Needed: the piece that fixes a camping stove's full gas rate and shoots the gas into a mixing tube. Take the top face of the body's threaded spigot as zero.

- Rate: about 80 to 100 g/h of butane-propane at 3 bar absolute.
- Below zero, the spigot has an M4 x 0.5 thread to 6.1 deep, with a filter 7 deep. Its mouth is a 90° countersink, 4.6 mm across.
- Above zero, the mixing tube has a 6.5 mm bore. Its air holes begin at 2.8, and the gas should leave just below them.
- The piece must seal metal to metal against 8 bar.
- It is fitted from above with a spanner or socket, before the mixing tube.
- 200,000 a year.

The rate sets the bore. Choked flow through 0.2 mm, with a coefficient of 0.8, passes about 80 g/h at 3 bar absolute, the low end of the range. It is drilled through a land only 0.5 mm long, 2.5 diameters, which a micro-drill can manage; a 1.8 mm bore brings the gas up to it.

Brass hexagon bar, 5 mm across flats, gives the spanner its grip without milling. The rest is turned: an M4 shank that reaches 5.3 mm below the spigot's face, 1.7 mm short of the filter, with a thread relief and a 45° cone at its upper end. That cone seats in the spigot's countersink, so no washer is needed.

The nose tapers to a 2 mm flat at 2.4 mm above the spigot. That is 0.4 mm under the air holes, so the stream draws air in from all sides as it passes them.

The model, in CadQuery:

```python
"""Jet."""

import math

import cadquery as cq

jet_thread = 4
jet_seat_r = 2.3
jet_bore, jet_land, jet_way, jet_af, jet_h, jet_l = 0.2, 0.5, 1.8, 5, 2.4, 5.3


def relief(start, end, root):
    """A groove in a turned profile, as the two corners at its root."""
    return [(root, start), (root, end)]


jet_nose = [(1, jet_h), (jet_af / 2 - 0.1, jet_h - 0.7), (jet_af * 0.6, jet_h - 1)]
jet_cone = [(r, r - jet_seat_r) for r in (jet_thread / 2, jet_af / 2 - 0.05)]  # it seals in the spigot's countersink
jet_relief = (jet_cone[0][1] - 1, jet_cone[0][1], jet_thread / 2 - 0.4)
jet_shank = [
    (jet_thread / 2 - 0.3, -jet_l),
    (jet_thread / 2, 0.3 - jet_l),
    (jet_thread / 2, jet_relief[0]),
    *relief(*jet_relief),
    *jet_cone,
    (jet_nose[-1][0], jet_cone[1][1]),
]

jet_hex = cq.Workplane("XY").polygon(6, jet_af / math.cos(math.pi / 6)).extrude(jet_l, both=True)

jet = (
    cq.Workplane("XZ")
    .polyline([*jet_shank, *jet_nose[::-1], (0, jet_h), (0, -jet_l)])
    .close()
    .revolve(360, (0, 0, 0), (0, 1, 0))
    .intersect(jet_hex)
    .faces("<Z")
    .workplane(origin=(0, 0, 0))
    .cboreHole(jet_bore, jet_way, jet_l + jet_h - jet_land)
)

result = jet
```
